The head of our wafer robot is an open housing with motor plugs inside, and two arms turn on top of it. It needs closing so that a fitter can reach the plugs with the arms in place. Each robot takes two of your part, 600 a year.

Datum: head centre, housing rim at z = 0. The rim's outline joins circles of radius 68 at (±74, 0) and radius 50 at (0, ±65) by tangents. M2.5 threads are at (0, ±110) and (±52, ±74).

The arms' bearings, 95 mm in diameter, rise through at (±74, 0). Under each arm an 8 mm stop pin hangs at 58 mm radius from the bearing's axis and swings 79° each way from the head's centre. A skirt, radius 64 to 67.5, turns with its edge at z = 2.5, and the arms' undersides are at z = 4. From 101 mm out from the bearing's axis a cover hangs 1 mm lower under each arm; its screw heads, the nearest 119 mm out, reach down to z = 1.6. Fans draw air inward under the skirts, so the gap there should be narrow.

With the arms in place nothing can lift off upward, so the lid is split along the line of the two bearings, and each half slides out sideways. One shape serves both halves, with a 0.2 mm seam.

It is 2 mm sheet of 5052, laser-cut flat. That leaves 0.5 mm under the turning skirts, and the button heads of the M2.5 screws, 1.4 mm high, stay 0.6 mm under the arms.

A 96 mm circle clears each bearing. On the side towards the head's centre the cut widens to 63 mm radius for the stop pin, 1 mm beyond its outer edge. It still ends inside the skirt, so the skirt always runs over metal. Both cuts are open at the seam, so neither bearing nor pin blocks the way out. The screw heads of the covers under the arms can, as they hang 0.4 mm below the lid's top. The fitter therefore first turns both arms to point straight out from the bearings, away from each other; the heads are then over 40 mm beyond the lid's ends. Three screws hold each half. The edges are broken on the mill, as hands pull the lid out.

The model, in FreeCAD:

```python
"""Turret lid. One of two halves, which slide out from under the links to bare the plugs."""

import math
import FreeCAD as App
import Part
from FreeCAD import Vector

CLEAR = {2: 2.4, 2.5: 2.9, 3: 3.4, 4: 4.5, 5: 5.5, 6: 6.6}
FLANGE_W = 300
BEARING_D = 95
STOP_PIN_D = 8
ARM_PIN_R = 58
TURRET_LID_T = 2
SHOULDER_X, LOBE_R, NOSE_Y, NOSE_R = 74, 68, 65, 50
LID_SEAM = 0.2
TURRET_LID_SCREWS = [(0, -110), (0, 110)] + [(x, y) for x in (-52, 52) for y in (-74, 74)]


def polar(r, angle, centre=(0, 0)):
    return Vector(centre[0] + r * math.cos(math.radians(angle)), centre[1] + r * math.sin(math.radians(angle)), 0)


def normals(circles):
    """The outward direction of each straight of a band laid anticlockwise round circles (x, y, r); r is negative where the band passes on its back."""
    return [math.degrees(math.atan2(b[1] - a[1], b[0] - a[0]) + math.asin((a[2] - b[2]) / math.dist(a[:2], b[:2]))) - 90 for a, b in zip(circles, circles[1:] + circles[:1])]


def wrap(r, start, end):
    return (end - start) % 360 if r >= 0 else -((start - end) % 360)


def band(circles):
    """The face inside that band; a circle of no radius is a corner."""
    ways = normals(circles)
    edges = []
    for k, (a, b) in enumerate(zip(circles, circles[1:] + circles[:1])):
        if a[2]:
            edges.append(Part.Arc(*(polar(a[2], ways[k - 1] + f * wrap(a[2], ways[k - 1], ways[k]), a) for f in (0, 0.5, 1))).toShape())
        edges.append(Part.LineSegment(polar(a[2], ways[k], a), polar(b[2], ways[k], b)).toShape())
    return Part.Face(Part.Wire(edges))


def sector(inner, outer, half):
    """Part of a ring, to both sides of +X."""
    return Part.Face(Part.Wire([
        Part.Arc(polar(outer, -half), polar(outer, 0), polar(outer, half)).toShape(),
        Part.LineSegment(polar(outer, half), polar(inner, half)).toShape(),
        Part.Arc(polar(inner, half), polar(inner, 0), polar(inner, -half)).toShape(),
        Part.LineSegment(polar(inner, -half), polar(outer, -half)).toShape(),
    ]))


def turret_outline():
    return band([(SHOULDER_X, 0, LOBE_R), (0, NOSE_Y, NOSE_R), (-SHOULDER_X, 0, LOBE_R), (0, -NOSE_Y, NOSE_R)])


lid = turret_outline().extrude(Vector(0, 0, TURRET_LID_T))
lid = lid.cut(Part.makeBox(FLANGE_W, FLANGE_W, TURRET_LID_T, Vector(-FLANGE_W / 2, LID_SEAM / 2 - FLANGE_W, 0)))

for x, angle in ((-SHOULDER_X, 0), (SHOULDER_X, 180)):  # round the bearing and the way of the stop pin
    lid = lid.cut(Part.makeCylinder((BEARING_D + 1) / 2, TURRET_LID_T, Vector(x, 0, 0)))
    way = sector(BEARING_D / 2, ARM_PIN_R + STOP_PIN_D / 2 + 1, 90).extrude(Vector(0, 0, TURRET_LID_T))
    way.Placement = App.Placement(Vector(x, 0, 0), App.Rotation(Vector(0, 0, 1), angle))
    lid = lid.cut(way)

for x, y in TURRET_LID_SCREWS:
    lid = lid.cut(Part.makeCylinder(CLEAR[2.5] / 2, TURRET_LID_T, Vector(x, y, 0)))

result = lid.removeSplitter()
Part.show(result)
```
